- Right wall, seen from behind, of the lower cabinet of a floor-standing laboratory instrument. Sizes in mm: x from mid-width, y forward from the rear plane, z up from the lower rim.
- Cabinet top, permanent joint: underside at z 498.8; its skirt's inner faces lie at x 252.8, y 1.2 and y 584.8, down to z 444.
- Inner face also takes, permanently, the floor flange (z 20-52), a partition (y 280-300) and a container rail (y 535-565, z 100-112).
- Rear rail butts against this part at x 215, z 418 to 452.
- Removable rear panel bears at y 1.2; M4 screws at x 224, z 12, 115, 218, 321 and 424.
- Door catch, 14 across, 20 N, M4 stud: x 240, z 240, facing forward.
- A shelf runner hangs below the top at x 201 to 219, y 180 to 580.
- A drain hose drops at x 232, y 420; its 20 mm grommet rim reaches down to z 498.
- Front access stays open to x 205.
- Load from above: 1,000 N, all on this wall when tilted over a threshold.
- Wiped with 70% ethanol. 250 a year.

The wall has to carry the modules above and give its neighbours a face to join. I make it from one 1.21 mm steel sheet, turret punched, folded, welded into the cabinet and powder coated. No press tool pays at 250 a year.

Strength in compression is no issue: 1,000 N over about 580 x 1.21 mm is 1.4 MPa. A flat sheet this tall would buckle and drum, so three edges are folded in.

- The rear flange runs in to x 215, where the rail butts against it, and takes the panel screws.
- The front flange stops at x 229. That holds the 14 mm catch and leaves the access free.
- The top flange is 89 mm wide, so the runner can be welded under it. Two 5.5 mm holes further in locate the wall in the welding jig. The cabinet top hides them.

M4 threads sit in extruded collars, 2.4 mm deep instead of 1.2. The 26 mm hose hole clears the grommet rim by 3 mm all round.

The model, in FreeCAD:

```python
"""Base right."""

import math

import FreeCAD as App
import Part
from FreeCAD import Vector

T = 1.21  # cabinets and covers
COLLAR = 1.2  # height of an extruded, tapped collar
W = 508
D = 586
BASE_H = 500
SIDE_X = W / 2 - T
REAR_OPEN, FRONT_OPEN, TOP_OPEN = 215, 229, 164  # half the openings between the sides' flanges
BASE_PANEL_SCREWS = [Vector(224, 0, z) for z in (12, 115, 218, 321, 424)]
TOOLING_HOLES = [Vector(180, y, BASE_H) for y in (60, D - 60)]  # in the side's top flange
DRAIN_X, DRAIN_Y = 232, 420  # where the drain hose goes down
CATCH = Vector(240, D - T, 240)


def prism(points, radii, along):
    """An outline with square corners, each rounded to its radius, extruded along a vector."""
    corners = []
    for k, (p, r) in enumerate(zip(points, radii)):
        u = (points[k - 1] - p).normalize() * r
        v = (points[(k + 1) % len(points)] - p).normalize() * r
        corners.append((p + u, p + (u + v) * (1 - math.sqrt(0.5)), p + v))
    edges = []
    for k, (start, middle, end) in enumerate(corners):
        edges.append(Part.LineSegment(corners[k - 1][2], start).toShape())
        if radii[k]:
            edges.append(Part.Arc(start, middle, end).toShape())
    return Part.Face(Part.Wire(edges)).extrude(along)


def fold(line, t, along):
    """Sheet folded square along its outer face's line; the metal lies to the left of the line."""
    left = [Vector(), *(along.cross(b - a).normalize() * t for a, b in zip(line, line[1:])), Vector()]
    other = [p + a + b for p, a, b in zip(line, left, left[1:])]
    bends = len(line) - 2
    radii = [0] + [2 * t] * bends + [0, 0] + [t] * bends + [0]
    return prism(line + other[::-1], radii, along)


def holes(body, places, d, depth=6):
    """Vertical holes, depth each way from their places."""
    return body.cut([Part.makeCylinder(d / 2, 2 * depth, p - Vector(0, 0, depth)) for p in places])


def collars(body, places, inward, m, t):
    """Extruded and tapped holes in a sheet whose outer face is at the places."""
    body = body.fuse([Part.makeCylinder((m + t) / 2, t + COLLAR, p, inward) for p in places])
    return body.cut([Part.makeCylinder(m / 2, t + COLLAR, p, inward) for p in places])


height = BASE_H

side = fold(
    [Vector(REAR_OPEN, T, 0), Vector(SIDE_X, T, 0), Vector(SIDE_X, D - T, 0), Vector(FRONT_OPEN, D - T, 0)],
    T,
    Vector(0, 0, height - 3 * T),
)
top = fold(
    [
        Vector(SIDE_X, D - 3 * T, height - 20),
        Vector(SIDE_X, D - 3 * T, height - T),
        Vector(TOP_OPEN, D - 3 * T, height - T),
    ],
    T,
    Vector(0, 6 * T - D, 0),
)
piece = side.fuse(top).removeSplitter()

piece = collars(piece, [CATCH], Vector(0, -1, 0), 4, T)
piece = holes(piece, [Vector(DRAIN_X, DRAIN_Y, height)], 26)
piece = collars(piece, [p + Vector(0, T, 0) for p in BASE_PANEL_SCREWS], Vector(0, 1, 0), 4, T)
piece = holes(piece, TOOLING_HOLES, 5.5)

result = piece.removeSplitter()
Part.show(result)
```
